Nearly everything on a small quadcopter bolts to this frame with M2 screws; we need 12,000 a year. From its centre, x across and y aft, motors stand at (±43.5, ±33.75), each on four screws on a 9 mm circle, turned 10 degrees, the outer one towards the nearer end; a shaft end with a 3 mm clip reaches 1.4 mm below each motor's face. Posts stand at (±8, -28.7) and (0, 29), and circuit boards on screws 18.03 mm out on both axes. A camera 14 mm wide tilts about y -41.8, 7.5 mm above the deck, its lower rear edge on a 9.2 mm radius. An antenna holder snaps into a fore-and-aft slot, 8 x 3.6 mm, at y 38.5, and a 1.8 mm cable tie goes round the tail at y 44.5. Each motor pulls up with 1.4 N and sends three 1 mm wires in to the boards; a radio antenna sits close above.

The plate has to be light, stiff and transparent to radio, so it is 2 mm phenolic laminate, drilled and routed in one flat piece.

Each arm is a triangle with a slot through it. The inner strut is 4.6 mm wide and runs straight in towards the boards, which gives the wires their path. Even alone it would see 1.4 x 34 / (4.6 x 2² / 6) = 16 MPa at its root, against roughly 100 MPa for the laminate.

Screw holes are 2.2 mm. A 4.5 mm hole under each motor clears the shaft and its clip.

The camera's edge dips 9.2 - 7.5 = 1.7 mm below the deck, so it gets a window of 14.8 x 10.2 mm, with 0.4 mm a side. A 12 mm square opening under the boards gives access from below. Two 2.2 mm notches in the tail keep the cable tie from sliding.

CAD program (build123d, mm):

```python
"""Bottom plate."""

import functools
import math
from build123d import *

M2_CLEAR = 2.2
PLATE_T = 2.0
MOTOR_X, MOTOR_Y = 43.5, 33.75
MOTOR_PCD, MOTOR_CLOCK, CLIP_RELIEF = 9.0, 10, 4.5  # four M2 on a 9 mm circle, the standard of 12 mm motors
FRONT_POST, REAR_POST = (8.0, -28.7), (0, 29.0)
POSTS = [FRONT_POST, (-FRONT_POST[0], FRONT_POST[1]), REAR_POST]
STACK_PITCH, STACK_TURN = 25.5, 45  # the standard 25.5 mm board pattern, set as a diamond
STACK_R = STACK_PITCH / math.sqrt(2)
STACK = [(STACK_R, 0), (0, STACK_R), (-STACK_R, 0), (0, -STACK_R)]
NOSE = [(0, -48.5, 28), (9.9, -51.5, 1), (12.6, -22.7, 3)]
STRUT_ROOT, SLOT_ROOT = (21, -8, 8), (11.5, -5, 3)  # the inner strut runs from these at 45 degrees
ARM = [(40.3, -38.1, 7), (40.5, -46, 0.8), (50.9, -43.2, 10), (51.2, -31.8, 1), (48.6, -30.5, 1.5), (46.6, -25.8, 3), (40.3, -27.3, 6), STRUT_ROOT]
ARM_SLOT = [(10.8, -17, 2.5), (37.4, -30.9, 0.9), SLOT_ROOT]
TAIL = [(9, 20, 4), (6, 48.5, 1.5)]
TAIL_SLOT_Y, TAIL_SLOT = 38.5, (8, 3.6)  # takes the tongue of the antenna holder
TIE_X, TIE_Y, TIE_NOTCH = 4.8, 44.5, 2.2  # two notches for the tie of the battery lead
VENT, VENT_R = 12, 2  # under the flight board, reaches its bind button
CAMERA_WELL, CAMERA_WELL_Y, CAMERA_WELL_R = (14.8, 10.2), -40.9, 1
ROTORS = [("front left", 1, -1, -1, 138), ("front right", -1, -1, 1, 281), ("rear right", -1, 1, -1, 347), ("rear left", 1, 1, 1, 121)]


def rounded(corners):
    """A face through corners (x, y, radius)."""
    with BuildSketch() as sketch:
        with BuildLine():
            Polyline([c[:2] for c in corners], close=True)
        make_face()
        for x, y, radius in corners:
            if radius:
                fillet(sketch.vertices().sort_by_distance((x, y, 0))[0], radius)
    face = sketch.face()
    return face if face.normal_at().Z > 0 else -face


def both_sides(half):
    return half + [(-x, y, r) for x, y, r in reversed(half) if x]


def aft(corners):
    return [(x, -y, r) for x, y, r in reversed(corners)]


def motor_place(side, end, z=0.0):
    return Location((side * MOTOR_X, end * MOTOR_Y, z), (0, 0, side * end * MOTOR_CLOCK))


MOTOR_HOLES = [motor_place(side, end) * Rot(Z=90 * k) * Pos(MOTOR_PCD / 2, 0) for _, side, end, _, _ in ROTORS for k in range(4)]


@functools.cache
def bottom_profile():
    with BuildSketch() as sketch:
        add(rounded(both_sides(NOSE + ARM + aft(ARM) + TAIL)))
        for _, side, end, _, _ in ROTORS:
            add(rounded([(side * x, -end * y, r) for x, y, r in ARM_SLOT]), mode=Mode.SUBTRACT)
        with Locations((0, CAMERA_WELL_Y)):
            RectangleRounded(*CAMERA_WELL, CAMERA_WELL_R, mode=Mode.SUBTRACT)
        RectangleRounded(VENT, VENT, VENT_R, rotation=STACK_TURN, mode=Mode.SUBTRACT)
        with Locations((0, TAIL_SLOT_Y)):
            SlotOverall(*TAIL_SLOT, rotation=90, mode=Mode.SUBTRACT)
        for side in (1, -1):
            SlotCenterPoint((side * 2 * TIE_X, TIE_Y), (side * TIE_X, TIE_Y), TIE_NOTCH, mode=Mode.SUBTRACT)
    return sketch.sketch


with BuildPart() as plate:
    extrude(bottom_profile(), amount=PLATE_T)
    with Locations(*MOTOR_HOLES, *POSTS, *STACK):
        Hole(M2_CLEAR / 2)
    with GridLocations(2 * MOTOR_X, 2 * MOTOR_Y, 2, 2):
        Hole(CLIP_RELIEF / 2)

result = plate.part
```
